Four of these carry the floating hub of a tool changer, each through one disc spring. We need 2,000 a year.

Datum is the hub's top face, where an M4 thread goes 7.2 mm down. Above it the aluminium robot body has a 6.1 mm through hole. With a tool locked in, the body's top is 10.65 mm above the datum. A disc spring, 16 × 8.2 × 0.4, lies there and must be held at 0.57 mm height, giving 148 N. The bolt must also come to rest solidly on the body if the hub is pulled a further 0.025 mm. The other parts vary this gap by up to 0.05 mm either way, and shims are not wanted.

At worst one bolt pulls with 1,400 N. The ceiling is 6.5 mm above the body, and the bolt is tightened from above before that ceiling goes on.

This is a shoulder bolt with two landings. The 5.8 mm shank screws home on the hub and ends in an 8 mm step, 10.675 mm up, which stands 0.025 mm over the body. The step is 0.545 mm high and centres the disc spring; the 11 mm head above presses on it.

To meet the 0.05 mm of variation either way, the shank is made in 13 lengths, 0.01 mm apart, and the fitting one is picked. They reach 0.06 mm to either side of the middle one, which is drawn. Thread, shoulder, step and the head's underside are turned in one chucking, which holds these lengths to ±0.012 mm. That is wider than a grade of 0.01 mm, so each bolt is measured from shoulder to step and sorted into its grade.

The thinnest section is the 3.1 mm relief under the shoulder: 1,400 N gives 185 MPa there. Tightening to 2.5 N m adds about 3,100 N of preload, which 42CrMo4 at 30 HRC takes as sold, without heat treatment. The head is 4 mm high with a 3 mm hexagon socket, and stays under the ceiling.

The part in CadQuery (millimetres):

```python
"""Spring bolt."""

from math import cos, radians, tan
import cadquery as cq

LEAD_IN = 0.5
POINT = 140  # carbide drills
BODY_H = 14
HUB_PILOT = 3.5  # how far the hub's top reaches up into the robot body at rest
DRAW = 0.15  # how far locking draws the hub down from its rest; the other parts move it by up to 0.08 either way, of which 0.03 lies in the rest and doesn't touch the gap below
STOP_GAP = 0.025  # so much further, and the bolts' steps land on the robot body and carry the tool; set at assembly, within half a grade
DISC_LOCKED = 0.57  # its height with a tool locked in: 148 N, against 108 N at rest and 152 N on the stop
PULL_THREAD, PULL_THREAD_L, PULL_RELIEF_D, PULL_RELIEF_W = 4, 6.7, 3.1, 1.3
PULL_SHANK_D = 5.8
PULL_STEP_D = 8
PULL_HEAD_D, PULL_HEAD_H = 11, 4
PULL_KEY, PULL_KEY_DEPTH, PULL_KEY_PILOT, PULL_KEY_DRILLED = 3, 2.5, 3.1, 3.5
PULL_SHANK_L = BODY_H - HUB_PILOT + DRAW + STOP_GAP
PULL_STEP_H = DISC_LOCKED - STOP_GAP


def turned(*points):
    """A round piece, from half of its section as (radius, z)."""
    return cq.Workplane("XZ").polyline(points).close().revolve(360, (0, 0), (0, 1))


def drilled(d, depth, point, z):
    """What a drill takes out from height z down, with its point below the depth."""
    tip = d / 2 / tan(radians(point / 2))
    return turned((0, z), (d / 2, z), (d / 2, z - depth), (0, z - depth - tip))


def hex_socket(across, depth, z):
    return cq.Workplane("XY", origin=(0, 0, z)).polygon(6, across / cos(radians(30))).extrude(-depth)


head, top = PULL_SHANK_L + PULL_STEP_H, PULL_SHANK_L + PULL_STEP_H + PULL_HEAD_H
bolt = turned(
    (0, -PULL_THREAD_L), (PULL_THREAD / 2, -PULL_THREAD_L), (PULL_THREAD / 2, -PULL_RELIEF_W), (PULL_RELIEF_D / 2, -PULL_RELIEF_W),
    (PULL_RELIEF_D / 2, 0), (PULL_SHANK_D / 2, 0), (PULL_SHANK_D / 2, PULL_SHANK_L), (PULL_STEP_D / 2, PULL_SHANK_L),
    (PULL_STEP_D / 2, head), (PULL_HEAD_D / 2, head), (PULL_HEAD_D / 2, top), (0, top))
bolt = bolt.faces("<Z or >Z").edges().chamfer(LEAD_IN)
bolt = bolt.cut(drilled(PULL_KEY_PILOT, PULL_KEY_DRILLED, POINT, top))
bolt = bolt.cut(hex_socket(PULL_KEY, PULL_KEY_DEPTH, top))

result = bolt
```
